A sack gripper's jaw is fixed to a 25 mm steel shaft, and an air cylinder must swing that shaft through 60 degrees. Design the arm between them, one per machine and 60 a year.

The cylinder has a 63 mm bore and works at up to 0.6 MPa, so it pushes with 1.87 kN. Its rod eye, 15 wide, turns on a shoulder screw: 12 mm shoulder, 16 long, then an M10 thread 16 long that goes into your part. The pin has to sit 80 mm from the shaft's axis. The swing runs from 30 degrees below level to 30 above.

The arm passes through a window in the plate overhead, which leaves 20 mm along the shaft beyond the screw's shoulder. It must not slip on the shaft, and the jaw cycles every six seconds.

At 80 mm radius the cylinder gives up to 150 Nm, and it does so every six seconds, so I want smooth outlines and no step where a crack could start. The lever is two rounds, 48 and 26 mm, joined by their tangents and laser-cut from 15 mm S235.

15 mm gives the M10 thread one and a half diameters of grip and fits the 20 mm window. At the hub's edge the push has a lever of 56 mm: 105 Nm on a section 42 high, about 25 MPa.

The hub's 25.2 mm bore slides over the shaft and leaves 11 mm of steel round it for a weld on the faces. S235 welds without preheating. The pin hole is drilled and tapped after cutting, since a laser-cut edge is too rough for a thread. Zinc follows the welding.

CAD program (build123d, mm):

```python
"""Jaw lever."""

from math import asin, cos, sin
from build123d import *

LEVER = 80
CRANK_T = 15
SHAFT_D = 25
CUT = Mode.SUBTRACT


def across(axis, a, b):
    return {"X": Plane.YZ.offset(min(a, b)), "Y": Plane.XZ.offset(-max(a, b)), "Z": Plane.XY.offset(min(a, b))}[axis]


def rounds(axis, d, a, b, *centres, mode=Mode.ADD):
    with BuildSketch(across(axis, a, b)) as section:
        with Locations(*(centres or [(0, 0)])):
            Circle(d / 2)
    extrude(section.sketch, abs(b - a), mode=mode)


def holes(axis, d, a, b, *centres):
    rounds(axis, d, a, b, *centres, mode=CUT)


def outline(axis, a, b, *corners, mode=Mode.ADD):
    """A polygon of corners (u, v), or (u, v, radius)."""
    plane = across(axis, a, b)
    with BuildSketch(plane) as section:
        Polygon(*[c[:2] for c in corners], align=None)
        for u, v, r in (c for c in corners if len(c) == 3):
            fillet(section.vertices().sort_by_distance((u, v, 0))[0], r)
    extrude(section.sketch, abs(b - a), dir=plane.z_dir, mode=mode)


def lever(axis, a, b, hub, end, length):
    """Two rounds, hub and end across, joined by their tangents."""
    lean = asin((hub - end) / 2 / length)
    s, c = sin(lean), cos(lean)
    rounds(axis, hub, a, b)
    rounds(axis, end, a, b, (length, 0))
    outline(axis, a, b, (hub / 2 * s, -hub / 2 * c), (length + end / 2 * s, -end / 2 * c), (length + end / 2 * s, end / 2 * c), (hub / 2 * s, hub / 2 * c))


with BuildPart() as p:
    lever("Y", 0, CRANK_T, 48, 26, LEVER)
    holes("Y", SHAFT_D + 0.2, 0, CRANK_T)
    holes("Y", 10, 0, CRANK_T, (LEVER, 0))

result = p.part
```
